The bait arm of our camera station is a 44.45 mm square 6061 tube with 3.2 mm walls. Four M8 bolts cross it at different places, each tightened to about 12 kN, and they would crush the hollow tube. Design what goes inside to prevent that.

At each bolt one wall keeps its 9 mm hole. The hole in the opposite wall may be opened up to 18 mm to get your part in. On that side a bolt head's 16 mm washer, or the flat flange of the next arm section, presses on it. The arm is taken off and stowed between trips, bolts out, and your part will be stuck in place so that it stays. Sea water throughout. Four per station make 24 a year.

A plain tube round the bolt does it. It enters through the opened wall and stands on the inside of the other one, so the clamping force runs through solid metal and the hollow section carries none of it.

That sets the length: 44.45 - 3.2 = 41.25 mm, which brings its outer end flush with the arm's face. A full-width sleeve would need both walls opened and could fall straight through.

The bore is 9 mm, the normal clearance for M8. The outside is 16 mm, the same as the washer, so the whole end is loaded. The ring's area is π/4 x (16² - 9²) = 137 mm², and 12 kN makes 87 MPa in it and on the wall it stands on. 6061-T6 takes that easily and matches the arm, so the two don't corrode each other.

It is sawn from drawn tube with square ends; nothing else is needed.

The part in CadQuery (millimetres):

```python
"""Arm sleeve. Goes in through one wall of the arm and stands on the other, so that its bolt clamps solid metal."""

import cadquery as cq

SLEEVE_D = 16
INNER_W = 44.45
INNER_WALL = 3.2
CLEARANCE = {3: 3.4, 4: 4.5, 5: 5.5, 6: 6.6, 8: 9, 10: 11}
SLEEVE_LENGTH = INNER_W - INNER_WALL
bore = CLEARANCE[8]
d = SLEEVE_D
thickness = SLEEVE_LENGTH

result = cq.Workplane("XY").circle(d / 2).circle(bore / 2).extrude(thickness)
```
